This is the last structural link of a 20 kg robot: it hangs on the bend axis and carries the drive that turns the tool. Datum: where the two axes cross. The bend axis is y, the tool axis x, in mm.
- Bend reducer's output: face at y = −51, 82 in diameter, to be centred over 6 mm; twelve M4 threads on radius 37 from 15°, 4 mm dowel at 0°. Its still housing ends at y = −58. Its input, 35 in diameter, turns and stands 1 mm proud of the output, to y = −50.
- Tool reducer: seat at x = 101, pilot 90 × 27.5 deep, twelve M4 on radius 51 from 15°.
- Motor, 60 square: flange at x = 42, body behind it, pilot 50 × 3, four M5 on a 70 circle at 45°. A coupling 46 in diameter turns between it and the tool reducer, from x = 46 to 67.5.
- Motor guard: M4 at y = 66, x = 55 and 73, z = ±13; M4 at x = 42, z = ±50.
- Gripper's lines: M4 at y = 66, x = 86 and 95, z = ±13.
- Zero gauges: a 4 mm pin along y at x = 0, z = 66, which goes on into the forearm's face at y = −66; a key in a notch 8 wide at z = 0, with its floor at y = 58.5, in line with one in the tool flange.

Load is 400 N at x = 135; the bend drive peaks at 137 N m. Dusty hall, 400 a year.

The part is a barrel round the tool axis with a disc on its side for the bend axis. Every gram here loads five of the six joints, so it is A356 aluminium, sand cast with a cored barrel and milled at the seats.

The barrel is 125 mm across. Round the 90 mm pilot that leaves 17.5 mm of wall for the M4 threads. It is only 59 mm long, from the motor's face to the reducer's.

The disc is 12 mm thick behind the reducer's output, and a 6 mm rim centres it. The dowel only sets the angle: its hole is a slot 4.03 mm wide and 1.5 mm longer than wide, pointing at the bend axis. A round hole, with about 0.02 mm of play, would fight the rim over the centre, and the disc might not go on. Twelve M4 at about 3.9 kN each hold 12 × 3,900 × 0.15 × 0.037 = 260 N m by friction, against 137. Their heads sit on a milled face of 82 mm diameter that ends 1 mm before the barrel. They are driven before the motor goes in, which then passes over them with about 5 mm to spare.

A cast pad at y = 66 and two threads in the motor's face carry the guard. Walls have draft, and machined faces 3 mm of stock.

The model, in CadQuery:

```python
"""Wrist housing. J5 is the bend axis, J6 the tool axis."""

import math
import cadquery as cq

X, Y = cq.Vector(1, 0, 0), cq.Vector(0, 1, 0)
ORIGIN = (0, 0, 0)
STOCK = 3  # left on cast faces that are machined
DRAFT = 1.5  # walls, pads and ribs lean from the parting
SLIP = 0.03  # a dowel's hole is this much over size in the piece that is pushed onto it
SLOT_RUN = 1.5  # beside a close pilot that hole is a slot, this much longer than wide
LEAD_IN, MOUTH = 0.8, 0.5  # chamfers of a seat, and of a reamed hole
PITCH = {3: 0.5, 4: 0.7, 5: 0.8, 6: 1, 8: 1.25, 10: 1.5, 12: 1.75, 16: 2}
CLEAR = {3: 3.4, 4: 4.5, 5: 5.5, 6: 6.6, 8: 9, 10: 11, 12: 13.5, 16: 17.5}
DRILL_POINT = 140


def polar(r, angle):
    return r * math.cos(math.radians(angle)), r * math.sin(math.radians(angle))


def spaced(count, start=0):
    return [start + 360 * k / count for k in range(count)]


def circle(r, angles):
    return [polar(r, a) for a in angles]


def oblong(width, height, corner):
    return cq.Sketch().rect(width, height).vertices().fillet(corner)


def turned(profile, out, at=ORIGIN):
    """Revolves a half section of (radius, height) about out."""
    body = cq.Workplane("XZ").polyline(profile).close().revolve(360, (0, 0), (0, 1))
    return cq.Workplane(obj=body.val().moved(cq.Location(cq.Plane(at, normal=out))))


def raised(at, size, corner, height, draft, edge):
    """Extrudes an outline by height along z, with draft and a rounded edge."""
    return (
        cq.Workplane("XY", origin=at)
        .placeSketch(oblong(*size, corner))
        .extrude(height, taper=draft)
        .faces(">Z").edges().fillet(edge)
    )


def drilled(out, where, mouth, d, depth):
    """Like holes, each with its mouth and the drill's point. out points out of the metal."""
    point = depth + d / 2 / math.tan(math.radians(DRILL_POINT / 2))
    profile = [(0, mouth[0][1]), *mouth, (d / 2, -depth), (0, -point)]
    return cq.Workplane(obj=cq.Compound.makeCompound([turned(profile, out, p).val() for p in where]))


def tapped(out, where, size, depth):
    d = round(size - PITCH[size] + 0.01, 1)
    mouth = [(size / 2, 0.5), (size / 2, -depth), (d / 2, -depth)]
    return drilled(out, where, mouth, d, depth + 2.5 * PITCH[size])


def cleared(out, where, size, depth):
    return drilled(out, where, [(CLEAR[size] / 2, 0.5)], CLEAR[size], depth + 1)


def reamed(out, where, d, depth, above):
    """In a cast face it is spot-faced from above."""
    wide, drill = d + 5, round(d - 0.2, 1)
    mouth = [
        (wide / 2, above + 0.5), (wide / 2, 0), (d / 2 + MOUTH, 0), (d / 2, -MOUTH),
        (d / 2, -depth), (drill / 2, -depth),
    ]
    return drilled(out, where, mouth, drill, depth + 0.6)


def bore(out, mouth, d, depth):
    """An H7 seat with a lead-in, measured from its mouth."""
    r = d / 2
    profile = [(0, -depth), (r, -depth), (r, -LEAD_IN), (r + LEAD_IN, 0), (r + LEAD_IN, 0.1), (0, 0.1)]
    return turned(profile, out, mouth)


# AC servo motor, 60 frame
MOTOR_PILOT, MOTOR_PCD = 50, 70

# strain wave reducer, hollow unit size 25 with piloted output, 80 to 1, 63 N m
GEAR_BODY, GEAR_DEPTH = 90, 27.5
GEAR_FLANGE_PCD = 102
GEAR_FACE = 21
GEAR_OUTPUT = (82, 74)  # diameter, screw circle
GEAR_SHAFT = 35

TWELVE = spaced(12, 15)
PILOT = 6
SMALL_DOWEL = (4, 8, 3)  # diameter, length, and how far it stands out. It stands out half as far as the pilot, which so meets first
SMALL_DOWEL_HOLE = (SMALL_DOWEL[0] + SLIP, SMALL_DOWEL[2] + 2)
SMALL_ZERO_PIN = 4
J5_SEAT = -72
J5_ZERO = 66  # the gauge pin's distance from the bend axis
J5_FACE = J5_SEAT + GEAR_FACE
DISC_R, DISC_IN = 54, -39
WRIST_R, J6_MOTOR_X, J6_SEAT = 62.5, 42, 101
WRIST_PAD_Z = 71
GUARD_PAD = cq.Vector(64, 66, 0)
GUARD_SCREWS = [GUARD_PAD + cq.Vector(x, 0, z) for x in (-9, 9) for z in (-13, 13)]
DRESS_SCREWS = [GUARD_PAD + cq.Vector(x, 0, z) for x in (22, 31) for z in (-13, 13)]
GUARD_TAB_Z = 50
J6_ZERO = (58.5, 8)  # floor and width of two notches, in housing and flange, that a gauge key lines up


def wrist_outside():
    low, high = J6_MOTOR_X - STOCK, J6_SEAT + STOCK
    ends = (
        cq.Workplane("XY", origin=((low + high) / 2, 0, 0))
        .rect(high - low, 140)
        .extrude(70, taper=1.1)
        .mirror("XY", union=True)
    )
    barrel = (
        turned([(0, J6_MOTOR_X - 5), (WRIST_R - 1, J6_MOTOR_X - 5), (WRIST_R, J6_SEAT + 5), (0, J6_SEAT + 5)], X)
        .faces("<X").edges().fillet(6)
        .intersect(ends)
    )

    # the disc on J5 and its web
    tip_x, tip_r = 46, DISC_R - 9
    side = math.degrees(math.acos((DISC_R - tip_r) / tip_x))
    (au, av), (bu, bv) = polar(DISC_R, side), polar(tip_r, side)
    sides = (
        cq.Workplane("XY")
        .polyline([
            (-70, J5_FACE - PILOT - STOCK), (66, J5_FACE - PILOT - STOCK),
            (66, DISC_IN + STOCK), (-70, DISC_IN + STOCK),
        ])
        .close()
        .extrude(60, taper=1.1)
        .mirror("XY", union=True)
    )
    disc = (
        cq.Workplane("XZ", origin=(0, J5_FACE - 12, 0))
        .moveTo(au, av)
        .threePointArc((-DISC_R, 0), (au, -av))
        .lineTo(tip_x + bu, -bv)
        .threePointArc((tip_x + tip_r, 0), (tip_x + bu, bv))
        .close()
        .extrude(-33)
        .intersect(sides)
    )

    # lug of the gauge pin
    lug = raised((0, J5_FACE + 4.5, DISC_R - 9), (16, 17), 3, J5_ZERO + 17 - DISC_R, DRAFT, 2)
    # a pad on each side of the barrel, at z = ±71
    pads = raised((J6_SEAT - 23, 0, 0), (36, 26), 5, WRIST_PAD_Z, DRAFT, 3).mirror("XY", union=True)
    guard_pad = raised(
        (GUARD_PAD.x + 11, 55, 0), (56, 2 * (GUARD_PAD.y + STOCK - 55)), 4, 21, 2, 2
    ).mirror("XY", union=True)
    return barrel.union(disc).union(lug).union(pads).union(guard_pad)


def wrist_core():
    r = GEAR_BODY / 2 - STOCK
    return (
        turned([(0, 15), (22, 16), (22, 52), (27, 58), (r, 62), (r, J6_SEAT + 35), (0, J6_SEAT + 37)], X)
        .edges(cq.selectors.NearestToPointSelector((62, 0, 0)))
        .fillet(5)
    )


wrist = wrist_outside().cut(wrist_core())

# J5 face, output seat and input relief
wrist = (
    wrist
    .cut(cq.Workplane("XZ", origin=(0, J5_FACE - PILOT, 0)).circle(65).extrude(12))
    .cut(bore(-Y, (0, J5_FACE - PILOT, 0), GEAR_OUTPUT[0], PILOT))
    .cut(cq.Workplane("XZ", origin=(0, J5_FACE + 2, 0)).circle((GEAR_SHAFT + 5) / 2).extrude(2.1))
)

# J5 dowel: a slot with a lead-in. It points at the pilot's axis, so that the pilot centres and the dowel only clocks
width, depth = SMALL_DOWEL_HOLE
dowel = cq.Workplane("ZX", origin=(GEAR_OUTPUT[1] / 2, J5_FACE, 0))
wide = width + 2 * MOUTH
wrist = (
    wrist
    .cut(dowel.slot2D(SLOT_RUN + width, width, 90).extrude(depth))
    .cut(dowel.slot2D(SLOT_RUN + wide, wide, 90).extrude(MOUTH, taper=45))
)

# J6 face and pilot
wrist = (
    wrist
    .cut(cq.Workplane("YZ", origin=(J6_SEAT, 0, 0)).circle(WRIST_R + 4).extrude(STOCK + 2))
    .cut(bore(X, (J6_SEAT, 0, 0), GEAR_BODY, GEAR_DEPTH + 2))
)

# motor face and pilot
wrist = (
    wrist
    .cut(cq.Workplane("YZ", origin=(J6_MOTOR_X, 24, 0)).rect(112, 150).extrude(-(STOCK + 2)))
    .cut(bore(-X, (J6_MOTOR_X, 0, 0), MOTOR_PILOT, 16))
)

# screw face, guard pad and J6 zero
wrist = (
    wrist
    .cut(cq.Workplane("XZ", origin=(0, DISC_IN, 0)).circle(41).extrude(-(STOCK + 5)))
    .cut(cq.Workplane("XZ", origin=(GUARD_PAD.x + 12, GUARD_PAD.y, 0)).rect(68, 54).extrude(-(STOCK + 2)))
    .cut(
        cq.Workplane("XZ", origin=(J6_SEAT - 3, J6_ZERO[0], 0))
        .placeSketch(oblong(18, J6_ZERO[1], 3))
        .extrude(-(GUARD_PAD.y - J6_ZERO[0] + 1))
    )
)

# holes
J5_SCREWS = [(u, J5_FACE, v) for u, v in circle(GEAR_OUTPUT[1] / 2, TWELVE)]
J6_SCREWS = [(J6_SEAT, u, v) for u, v in circle(GEAR_FLANGE_PCD / 2, TWELVE)]
MOTOR_SCREWS = [(J6_MOTOR_X, u, v) for u, v in circle(MOTOR_PCD / 2, spaced(4, 45))]
wrist = (
    wrist
    .cut(cleared(-Y, J5_SCREWS, 4, DISC_IN - J5_FACE + STOCK))
    .cut(reamed(-Y, [(0, J5_FACE - 2, J5_ZERO)], SMALL_ZERO_PIN, 16, 3))
    .cut(tapped(X, J6_SCREWS, 4, 10))
    .cut(tapped(-X, MOTOR_SCREWS, 5, 12))
    .cut(tapped(-X, [(J6_MOTOR_X, 0, s * GUARD_TAB_Z) for s in (-1, 1)], 4, 9))
    .cut(tapped(Y, GUARD_SCREWS, 4, 9))
    .cut(tapped(Y, DRESS_SCREWS, 4, 6))
)

result = wrist
```
